Where the mains cord leaves a drill's grip it needs protection from sharp bends. The same piece should hold the key of a drill chuck, whose toothed head is 14 mm across, so that it isn't lost.

The cord is 6.6 mm across. It passes through a hole of 14.2 x 14 mm in the grip's underside, where the wall is 3 mm thick. The housing closes round the hole in two halves, so the piece can be laid in. It must neither turn nor pull out when the cord is tugged; a separate clamp further in carries the cord's own pull.

It is bent many thousands of times, indoors and in sunlight. Quantity: 100,000 a year.

Repeated bending and sunlight point to EPDM rubber, moulded in one piece.

A 14 mm square neck stops it from turning. Inside the wall a flange 20 mm across and 3 mm thick keeps it from pulling out, and outside it a 22 mm body covers the hole. As the housing closes sideways, none of these has to be squeezed through.

The sleeve reaches 89 mm below the grip and thins from 22 to 13.4 mm, so it gets softer toward its end and spreads the bend. The bore fits the cord at 6.6 mm over the last 54 mm and is wider above, so that less of it rubs as the cord is threaded through. The cord comes with its plug on, so its free end enters from below.

A flat tab, 4 mm thick and 31 mm across, stands to one side. Its hole is 12 mm, with eight slots out to 20 mm; the flaps between them give way to the key's head and then grip it. The mould parts through the tab's middle.

The part in CadQuery (millimetres):

```python
"""Cord sleeve. The square neck and the flange sit in the housing; the tab holds a chuck key."""

import cadquery as cq

WALL = 3
CORD_D, SLEEVE_NECK, SLEEVE_FLANGE = 6.6, 14, (20, 3)
SLEEVE = [(11, -0.2), (11, -22), (9.5, -27), (7.4, -35), (6.7, -89)]  # radius, height
TAB_AT, TAB_D, TAB_T, STAR_D, STAR_POINTS, STAR_W = (-25.5, -46.5), 31, 4, (12, 20), 8, 3
TAB_NECK = [(-6.5, -43.5), (-14.6, -35.6), (-28.5, -61.6), (-6.5, -67.5), (-6.5, -75), (0, -75), (0, -35), (-6.5, -35)]
SLEEVE_BLEND, TAB_BLEND, STAR_BLEND = 10, 2, 0.8

# star-shaped hole for the chuck key
star = cq.Workplane("XZ", origin=(0, TAB_T / 2, 0)).circle(STAR_D[0] / 2).extrude(TAB_T)
for k in range(STAR_POINTS // 2):
    star = star.union(
        cq.Workplane("XZ", origin=(0, TAB_T / 2, 0))
        .slot2D(STAR_D[1], STAR_W, 360 * k / STAR_POINTS)
        .extrude(TAB_T)
    )
inner = STAR_D[0] / 2 + 0.5
star = (
    star.edges("|Y")
    .edges(cq.selectors.BoxSelector((-inner, -1, -inner), (inner, 1, inner)))
    .fillet(STAR_BLEND)
    .translate((TAB_AT[0], 0, TAB_AT[1]))
)

# tab: neck and disc, less the star
tab = (
    cq.Workplane("XZ", origin=(0, TAB_T / 2, 0))
    .polyline(TAB_NECK)
    .close()
    .extrude(TAB_T)
    .edges("|Y")
    .edges(cq.selectors.BoxSelector((-7, -1, -70), (-6, 1, -40)))
    .fillet(TAB_BLEND)
)
disc = (
    cq.Workplane("XZ", origin=(TAB_AT[0], TAB_T / 2, TAB_AT[1]))
    .circle(TAB_D / 2)
    .extrude(TAB_T)
)
tab = tab.union(disc).cut(star)

# sleeve with its bends blended
section = (
    cq.Sketch()
    .polygon([(0, SLEEVE[0][1]), *SLEEVE, (0, SLEEVE[-1][1]), (0, SLEEVE[0][1])])
    .vertices(
        cq.selectors.BoxSelector(
            (1, SLEEVE[3][1] - 1, -1), (SLEEVE[1][0] + 1, SLEEVE[1][1] + 1, 1)
        )
    )
    .fillet(SLEEVE_BLEND)
    .reset()
)
sleeve = cq.Workplane("XZ").placeSketch(section).revolve(360, (0, 0, 0), (0, 1, 0))

neck = (
    cq.Workplane("XY", origin=(0, 0, SLEEVE[0][1]))
    .rect(SLEEVE_NECK, SLEEVE_NECK)
    .extrude(WALL + 0.4 - SLEEVE[0][1])
)
flange = (
    cq.Workplane("XY", origin=(0, 0, WALL + 0.4))
    .circle(SLEEVE_FLANGE[0] / 2)
    .extrude(SLEEVE_FLANGE[1])
)

# cord bore, wider towards the housing
bore = (
    cq.Workplane("XZ")
    .polyline([
        (0, 10),
        (CORD_D / 2 + 1.5, 10),
        (CORD_D / 2 + 1, SLEEVE[2][1]),
        (CORD_D / 2, SLEEVE[3][1]),
        (CORD_D / 2, SLEEVE[-1][1]),
        (0, SLEEVE[-1][1]),
    ])
    .close()
    .revolve(360, (0, 0, 0), (0, 1, 0))
)

result = sleeve.union(neck).union(flange).union(tab).cut(bore)
```
